A steel hub on a wind tunnel support doubles as a suction duct. A removable cover closes its rear, and the joint must not draw in air.

- Datum: the hub's axis.
- Hub face: flat steel, 15 mm thick, with a 420 mm bore.
- Cover: flat steel disc, 476 mm across and 10 mm thick.
- Eight M10 screws on a 448 mm circle, the first at 22.5°, pass through the cover into the hub. Their tapped holes run right through the hub face into the suction; the screws are set in locking compound.
- Suction inside: 0.3 bar below atmosphere.
- Hot air pipes run nearby; allow 100 °C at the joint.
- The cover comes off for service of a shaft encoder's spindle inside the hub; the encoder itself sits on the cover's outside.
- One is needed a year.

The screws stand 171 mm apart and the cover is only 10 mm thick, so the seal has to be soft enough to close under a light, uneven squeeze. A flat rubber ring does that on plain faces and needs no groove in either plate.

FKM stands the 100 °C with a wide margin. The sheet is 2 mm thick and cut by water jet, which for a single piece saves a cutting die. It must not be laser cut: the heat turns FKM into hydrogen fluoride, which is toxic and corrosive.

The ring follows the cover's 476 mm edge and the hub's 420 mm bore. That gives a land 28 mm wide with the screw circle in its middle. The eight holes are 11 mm, which leaves 8.5 mm of rubber on each side of every hole. Nothing reaches into the bore where the suction could pull at it.

The ring cannot stop air that creeps under a screw's head and along its thread into the hub. The locking compound seals that way, and must be renewed whenever the cover has been off.

CAD program (build123d, mm):

```python
"""Hub gasket."""

import math
from build123d import *

def sin(a):
    return math.sin(math.radians(a))


def cos(a):
    return math.cos(math.radians(a))


def tan(a):
    return math.tan(math.radians(a))


def polar(r, a):
    return (r * cos(a), r * sin(a))


def bolt_circle(d, n, start=0):
    return [polar(d / 2, start + 360 * k / n) for k in range(n)]


CLEAR = {3: 3.4, 4: 4.5, 5: 5.5, 6: 6.6, 8: 9, 10: 11, 12: 13.5, 20: 22, 24: 26}
TAP_RUNOUT = 3  # pitches of core hole under a blind thread
REAM_STOCK, REAM_RUNOUT = 0.3, 1.5
DRILL_POINT = 118
CENTRE = [(0, 0)]
HUB_REAR_BORE = 420
HUB_COVER_D = 476
GASKET_T = 2
HUB_COVER_SCREWS = bolt_circle(448, 8, 22.5)


def revolved(profile, plane=Plane.XZ):
    """A round solid from its half section, (radius, z) point by point."""
    with BuildPart() as part:
        with BuildSketch(plane):
            Polygon(*profile, align=None)
        revolve(axis=Axis(plane.origin, plane.y_dir))
    return part.part


def core(holes):
    """Diameter and full depth of the drill that goes before the tap or reamer."""
    if holes.kind == "tap":
        return round(round((holes.d - holes.pitch + 0.02) / 0.1) * 0.1, 1), holes.depth + TAP_RUNOUT * holes.pitch
    if holes.kind == "ream":
        return round(holes.d) - (REAM_STOCK if holes.d <= 13 else 0.25), holes.depth + REAM_RUNOUT
    return holes.d, holes.depth


def drill(*sets):
    """Cuts sets of holes into the part that is being built."""
    for holes in sets:
        r, (d, deep) = holes.d / 2, core(holes)
        profile = [(0, 0), (r, 0), (r, -holes.depth)]
        if holes.sink:
            profile[1:2] = [(holes.sink[0] / 2, 0), (holes.sink[0] / 2, -holes.sink[1]), (r, -holes.sink[1])]
        if holes.through:
            profile += [(0, -holes.depth)]
        else:
            profile += [(d / 2, -holes.depth), (d / 2, -deep)] * (d < holes.d) + [(0, -deep - d / 2 / tan(DRILL_POINT / 2))]
        hole = revolved(profile)
        add([holes.on.location * Pos(x, y) * hole for x, y in holes.at], mode=Mode.SUBTRACT)


def pierce(at, d):
    """Round holes in the sketch that is being drawn."""
    with Locations(*at):
        Circle(d / 2, mode=Mode.SUBTRACT)


def plate(outline, t, *sets):
    with BuildPart() as part:
        extrude(outline.sketch, amount=t, dir=(0, 0, 1))
        drill(*sets)
    return part.part


def disc(d, t, *holes):
    """A round plate with cut holes, each given as (places, diameter)."""
    with BuildSketch() as outline:
        Circle(d / 2)
        for at, size in holes:
            pierce(at, size)
    return plate(outline, t)


result = disc(HUB_COVER_D, GASKET_T, (CENTRE, HUB_REAR_BORE), (HUB_COVER_SCREWS, CLEAR[10]))
```
